Spray tank for a drone: 15 litres usable, 200 a year.

Datum: the ground under the centre; x right, y forward, z up (mm).
- It hangs from two 18 mm bars along y at x ±167, z 228, by two straps, 25 mm wide and 1.5 mm thick, at y ±39 that pull it up against them. Fittings on the bars, 23 mm in diameter, leave y ±64 free.
- Batteries and tray fill x ±71, y −120 to 90, from z 198 up.
- Legs of 18 mm at y ±100 slope from x ±300 at z 15 to ±124 at z 296.
- Keep the floor above z 55.
- Welded fittings: a filler neck on each side, reachable from outside (41 mm hole, 54 mm flat); two breathers on top, a level switch low in the right wall and an outlet below (21 mm holes).

It must drain completely when level, and resist farm chemicals and hard landings.

This is a hollow shape with a modest yearly need, so I rotomould it in HDPE: 3 mm wall, 10 mm rounded edges, and a two-part mould splitting at z 186.

The hull is 356 × 386 mm. Two shoulders rise to z 237 beside the batteries, 9 mm clear of the tray, and narrow upward to pass the legs. A bridge joins them ahead of the packs. This gives 16 litres, 15 of them below the necks.

Under each bar is a 45 degree seat, so the straps' pull presses the tank both up and sideways into place. The seats end at y ±62, 2 mm short of the bars' fittings, but these alone don't surely stop it lengthwise. They reach 11.5 mm from the bar's axis and the seat lies 10.5 mm from it, so they catch only 1 mm of the seat's rounded end, and a hard landing could push the tank past them. So I ask the frame's designer for four aluminium rings, one on each bar against each fitting: 30 mm outside, 18.1 mm inside to slide on the bar, and 2 mm thick, which is the room that the seats leave. They catch 4.5 mm of the seat's end, after less than 2 mm of play.

The floor falls 12 mm from the sides to a small flat round the outlet in the middle, at z 60. The fillers are pots at x ±248, y −160, outside the body. Their floors lie only 1 mm below their spouts', so less than a millilitre stays in each. Two shallow flutes stiffen the flat top.

CAD program (build123d, mm):

```python
"""Tank. Holds 16 litres; 15 stand below the necks."""

import math
from build123d import *

LEG_D = 18
SPLAY = 32
SKID_X = 300
SLEEVE_D = 30
SKID_Z = SLEEVE_D / 2
TANK_BAR_Z = 228
SIN, COS = math.sin(math.radians(SPLAY)), math.cos(math.radians(SPLAY))


def leg_x(z):
    return SKID_X - (z - SKID_Z) * SIN / COS


TANK_WALL, TANK_ROUND, TANK_PARTING = 3, 10, 186
TANK_SIDE, KEEL_Y = 168, 54
TANK_LEVELS = [(TANK_PARTING, [(TANK_SIDE, 183)]), (150, [(150, 176), (TANK_SIDE, 130)]), (102, [(102, 150), (148, 110), (TANK_SIDE, 70)]), (82, [(102, 120), (148, 80), (TANK_SIDE, KEEL_Y)]), (70, [(24, KEEL_Y)])]
SHOULDER_TOP = 237
SHOULDER_LEVELS = [(182, (90, 160, 170)), (202, (90, 150, 150)), (SHOULDER_TOP - TANK_ROUND, (94, 134, 98))]  # z, then inner x, outer x, y
BRIDGE_X, BRIDGE_LEVELS = 104, [(182, (112, 160)), (206, (112, 132))]  # joins the shoulders ahead of the batteries: z, then near and far y
SLING_T = 1.5
SEAT_Y, SEAT_RISE, SEAT_INNER, SEAT_FOOT = 52, 22, 120, 170  # a 45 degree seat under each crossbar; it ends 2 mm short of the fittings on the bars, which leaves room for the frame's stop rings
SEAT_Z = TANK_BAR_Z - TANK_SIDE + leg_x(TANK_BAR_Z) - math.sqrt(2) * (LEG_D / 2 + SLING_T + TANK_ROUND)
TANK_TOP, SUMP_Z = TANK_PARTING + TANK_ROUND, TANK_LEVELS[-1][0] - TANK_ROUND
FILLER_X, FILLER_Y, SPOUT_D, SPOUT_FROM, ROOT_BLEND = 248, -160, 34, 146, 3
RISER_D, RISER_Z, RISER_ROUND = 62, (168, 210), (20, 4)
NECK_HOLE = 41
PORT_HOLE = 21
FLUTE_Y, FLUTE_L, FLUTE_D, FLUTE_DEPTH = (-70, 70), 150, 28, 5  # stiffen the top
VENTS = ((-114, 77), (114, 77))  # a breather on each shoulder
LEVEL_AT = (0, 100)  # y and z in the right wall, between the straps
X = Vector(1, 0, 0)
Z = Vector(0, 0, 1)
ON_FLOOR = (Align.CENTER, Align.CENTER, Align.MIN)
CUT = Mode.SUBTRACT


def rod(d, start, end, mode=Mode.ADD):
    """A round boss or hole between two points."""
    way = Vector(end) - Vector(start)
    with Locations(Plane(origin=start, z_dir=way)):
        Cylinder(d / 2, way.length, align=ON_FLOOR, mode=mode)


def holes(d, spots, z0, z1):
    with Locations(*[(x, y, (z0 + z1) / 2) for x, y in spots]):
        Cylinder(d / 2, abs(z1 - z0), mode=CUT)


def tank_form(inset):
    """The outside (0) or the room inside (the wall's thickness): hull, two shoulders beside the batteries and a bridge ahead of them, two seats, two filler spouts."""
    def rounded(points):
        with BuildPart() as lump:
            ConvexPolyhedron(points)
            offset(amount=TANK_ROUND - inset, kind=Kind.ARC)
        return lump.part

    def riser():
        with BuildPart() as pot:
            rod(RISER_D - 2 * inset, (0, 0, RISER_Z[0] + inset), (0, 0, RISER_Z[1] - inset))
            fillet(pot.edges().filter_by(GeomType.CIRCLE).sort_by(Axis.Z)[0], RISER_ROUND[0] - inset)
            fillet(pot.edges().filter_by(GeomType.CIRCLE).sort_by(Axis.Z)[-1], RISER_ROUND[1] - inset)
        return pot.part

    def pipe():
        with BuildPart() as bar:
            rod(SPOUT_D - 2 * inset, (0, 0, inset - SPOUT_D / 2), (0, 0, FILLER_X - SPOUT_FROM))
            fillet(bar.edges().filter_by(GeomType.CIRCLE).sort_by(Axis.Z)[0], SPOUT_D / 2 - 2 - inset)
        return bar.part

    def flute():
        with BuildPart() as bar:
            rod(FLUTE_D + 2 * inset, (-FLUTE_L / 2 - inset, 0, 0), (FLUTE_L / 2 + inset, 0, 0))
            fillet(bar.edges().filter_by(GeomType.CIRCLE), FLUTE_D / 2 - 2 + inset)
        return bar.part

    hull = rounded([(u * x, v * y, z) for z, corners in TANK_LEVELS for x, y in corners for u in (-1, 1) for v in (-1, 1)])
    shoulders = [rounded([(side * x, v * y, z) for z, (inner, outer, y) in SHOULDER_LEVELS for x in (inner, outer) for v in (-1, 1)]) for side in (-1, 1)]
    bridge = rounded([(side * BRIDGE_X, y, z) for z, ys in BRIDGE_LEVELS for y in ys for side in (-1, 1)])
    slope = ((SEAT_FOOT, TANK_SIDE), (SEAT_Z, TANK_SIDE), (SEAT_Z + SEAT_RISE, TANK_SIDE - SEAT_RISE))
    seats = [rounded([(side * x, v * SEAT_Y, z) for z, outer in slope for x in (SEAT_INNER, outer) for v in (-1, 1)]) for side in (-1, 1)]
    pot, spout, groove = riser(), pipe(), flute()
    with BuildPart() as form:
        add([hull, *shoulders])
        top = form.faces().filter_by(Plane.XY).sort_by(SortBy.AREA)[-1]
        fillet([e for root in top.inner_wires() for e in root.edges()], ROOT_BLEND + inset)
        for lump in (bridge, *seats):
            add(lump)
            fillet(form.edges(Select.NEW), ROOT_BLEND + inset)
        with Locations(*[(0, y, TANK_TOP - FLUTE_DEPTH + FLUTE_D / 2) for y in FLUTE_Y]):
            add(groove, mode=CUT)
        for side in (-1, 1):
            with Locations(Plane(origin=(side * SPOUT_FROM, FILLER_Y, TANK_PARTING), x_dir=-Z, z_dir=side * X)):
                add(spout)
            with Locations(Plane(origin=(side * FILLER_X, FILLER_Y, 0), x_dir=side * X, z_dir=Z)):
                add(pot)
        roots = [e for e in form.edges() if e.geom_type in (GeomType.BSPLINE, GeomType.ELLIPSE) and abs(e.center().Y - FILLER_Y) < SPOUT_D / 2 + 3 and abs(e.center().X) > SPOUT_FROM - 26]
        fillet(roots, ROOT_BLEND + inset)
    return form.part


FILLERS = [(side * FILLER_X, FILLER_Y) for side in (-1, 1)]
LEVEL_PORT = Vector(TANK_SIDE + TANK_ROUND, *LEVEL_AT)

outside, room = tank_form(0), tank_form(TANK_WALL)
with BuildPart() as tank:
    add(outside)
    add(room, mode=CUT)
    holes(NECK_HOLE, FILLERS, RISER_Z[1] - TANK_WALL - 1, RISER_Z[1])
    holes(PORT_HOLE, VENTS, SHOULDER_TOP - TANK_WALL - 1, SHOULDER_TOP)
    holes(PORT_HOLE, [(0, 0)], SUMP_Z, SUMP_Z + TANK_WALL + 1)
    rod(PORT_HOLE, LEVEL_PORT + X, LEVEL_PORT - X * (TANK_WALL + 1), CUT)

result = tank.part
```
